Design the folding blade for the anticlockwise rotors of a spraying drone, seen from above. There are two such rotors with two blades each, so 8,000 a year.

Datum: the blade's pivot, with x outward. The shaft is at x = −38.

- Swept diameter 762 mm, pitch about 9 inches.
- Each blade gives 33 N in hover at about 3,100 rpm and up to 75 N at 4,200 rpm. Keep its outward pull there below 2,600 N.
- It turns on a 14 mm post in a pressed bush, 16 mm outside and 12 mm long, between washers 30 mm across and 12 mm apart.
- Round stops of 4.3 mm radius stand at (−28, ±15), rising 2 mm above the eye's mid-height. The blade should meet them at 112° of fold.

We cannot mould continuous-fibre composites. Blades meet rain, grit and the odd maize leaf.

Without continuous fibre, short glass in nylon is the practical choice: PA6-GF30, injection moulded from the root so the fibres run along the blade.

The blade is 343 mm from pivot to tip. Its angle falls from 17° at x = 76 to 5.5° at the tip, which holds the pitch at 9 to 9.5 inches over the outer half. The chord peaks at 64 mm and thickness falls from 5.3 mm at the neck to 1.8 mm at the tip, keeping mass near the root. Edges are 0.9 mm thick so that they fill.

The eye is 42 mm across and 12 mm thick. Solid, it would sink and void, so it is cored to a 4.4 mm web between hub and rim. Its bore is reamed to 16 mm for the bush.

The neck is 32 mm wide, which meets the stops at 112°. Lift also bends it there, so a spin test must prove it, along with the outward pull, which I estimate at 2,350 N.

The model, in build123d:

```python
"""Propeller blade CCW."""

import functools
import math
from build123d import *

BLADE_ROOT = 12
BLADE_EYE = 42
BLADE_BUSH = 16
BLADE = [(0, 32, 0, 5.3, 0), (12, 32, 0, 5.3, 0), (24, 32, 0, 5.3, 0), (47, 41, 10, 5.1, 2), (76, 57, 17, 4.6, 4.5), (110, 64, 14, 4.3, 5), (158, 60, 11, 4, 5),
         (215, 51, 8.5, 3.5, 5), (274, 40, 7, 2.8, 5), (319, 29, 6, 2.2, 5), (343, 15, 5.5, 1.8, 4)]
BLADE_EDGE = 0.9
CUT = Mode.SUBTRACT


def tan(degrees):
    return math.tan(math.radians(degrees))


def sketch(points, radius=0):
    """A polygon with rounded corners; a third number is that corner's own radius."""
    face = Face(Wire.make_polygon([p[:2] for p in points]))
    for p in points:
        if r := p[2] if len(p) > 2 else radius:
            face = face.fillet_2d(r, [face.vertices().sort_by_distance((*p[:2], 0))[0]])
    return face


def slab(points, z0, z1, radius=0, on=Plane.XY, mode=Mode.ADD):
    extrude(on.offset(z0) * sketch(points, radius), z1 - z0, dir=on.z_dir, mode=mode)


def spun(profile, on=Plane.XY, mode=Mode.ADD):
    """A profile of (radius, height) revolved about the plane's normal."""
    revolve(on * (Plane.XZ * sketch(profile)), Axis(on.origin, on.z_dir), mode=mode)


def posts(places, d, z0, z1, draft=0, on=Plane.XY, mode=Mode.ADD):
    """Round bosses or holes of diameter d at z0, which narrow toward z1."""
    height, way = abs(z1 - z0), on.z_dir * math.copysign(1, z1 - z0)
    feet = [Plane(on.from_local_coords((x, y, z0)), on.x_dir, way) for x, y in places]
    add([Solid.make_cone(d / 2, d / 2 - height * tan(draft), height, foot) if draft else Solid.make_cylinder(d / 2, height, foot) for foot in feet], mode=mode)


def holes(places, d, z0, z1, draft=0, on=Plane.XY):
    posts(places, d, z0, z1, draft, on, CUT)


CENTRE = [(0, 0)]


def blade_section(x, chord, angle, thick, camber):
    """A cambered aerofoil, its leading edge toward +y; the flat neck has blunter edges."""
    form = [(0, 0), (0.04, 0.45), (0.14, 0.83), (0.32, 1), (0.55, 0.85), (0.8, 0.45), (1, 0)]
    edge = BLADE_EDGE if camber else thick / 2

    def skin(up):
        return [Vector(x, chord * (0.5 - u), chord * ((0.5 - u) * tan(angle) + 4 * u * (1 - u) * camber / 100) + up * (edge + t * (thick - edge)) / 2) for u, t in form]
    top, under, steps = skin(1), skin(-1), [u ** 0.8 for u, _ in form]
    return Face(Wire([Edge.make_spline(top, parameters=steps), Edge.make_line(top[-1], under[-1]), Edge.make_spline(under, parameters=steps), Edge.make_line(under[0], top[0])]))


@functools.cache
def blade_moulding(hand):
    r, half, core = BLADE_EYE / 2, BLADE_ROOT / 2, BLADE_BUSH / 2 - 0.25
    with BuildPart() as blade:
        loft([blade_section(*row) for row in BLADE])
        spun([(0, -half), (r - 0.15, -half), (r, 0), (r - 0.15, half), (0, half)])
        for up in (1, -1):  # cored to a hub, a web and a rim
            spun([(11.7, up * (half + 1)), (11.9, up * 2.2, 0.6), (18.4, up * 2.2, 0.4), (18.6, up * (half + 1))], mode=CUT)
        slab([(0.2 - r, 0), (0.35 - r, half + 1), (-r - 1, half + 1), (-r - 1, -half - 1), (0.35 - r, -half - 1)], -9, 9, on=Plane.XZ, mode=CUT)  # flat for the gate
        spun([(0, -half), (core, -half), (core - 0.1, 0), (core, half), (0, half)], mode=CUT)
        if hand < 0:
            mirror(about=Plane.XZ, mode=Mode.REPLACE)
    return blade.part


hand = 1

moulding = blade_moulding(hand)
with BuildPart() as blade:
    add(moulding)
    holes(CENTRE, BLADE_BUSH, -BLADE_ROOT, BLADE_ROOT)

result = blade.part
```
